- One flat seal for three places on a motor: under a connector pedestal, and under each of two connectors.
- Datum: the centre of the square joint.
- Connector: flange 38 mm square, M3 screws on a 30 mm square. Its seat is about 40 mm square, with a cross-shaped opening 35 mm over arms 24 mm wide. The threads in the seat are blind.
- Pedestal: about 40 mm square underneath, on a flat housing. Two metal feet stand inside the joint, within a circle of 32.1 mm, and hold the faces 0.8 mm apart.
- Must stop water jets, oil mist and coolant.
- 60,000 a year.

I want a single piece for all three joints, so it must suit the tightest features of each. The hole has to clear the pedestal's feet at 32.1 mm and stay inside the 35 mm opening of the connector's seat; 33 mm does both. Outside it is 39.6 mm square with 2 mm corners, so it covers the whole flange.

It is 1 mm thick. The feet stop the pedestal at 0.8 mm, a squeeze of 20%. Four holes of 3.4 mm pass the connector's screws and leave 3 mm of rubber to the central hole. Under the pedestal they simply stay empty between two closed faces.

Nitrile stands the oil and coolant. The shape is flat throughout, so a steel-rule die cuts it from sheet. The weakest place is round each connector screw. The arms' sides run 12 mm from the centre and the screw sits at 15 mm, so the seat backs only 15 - 12 - 1.7 = 1.3 mm of the rubber between the screw's hole and the opening, and water that creeps in under a screw head has only that to cross. Next comes the middle of each side, where flange and seat overlap by only 1.5 mm.

The part in CadQuery (millimetres):

```python
"""Gasket."""

import cadquery as cq

PLUG_PITCH = 30
GASKET = 39.6
GASKET_HOLE = 33
GASKET_T = 1


def square(pitch, x=0, y=0):
    return [(x + a * pitch / 2, y + b * pitch / 2) for a, b in ((1, 1), (-1, 1), (-1, -1), (1, -1))]


gasket = (
    cq.Workplane("XY")
    .rect(GASKET, GASKET)
    .extrude(GASKET_T)
    .edges("|Z")
    .fillet(2)
    .faces(">Z")
    .workplane(origin=(0, 0, GASKET_T))
    .hole(GASKET_HOLE)
    .pushPoints(square(PLUG_PITCH))
    .hole(2 * 1.7)
)

result = gasket
```
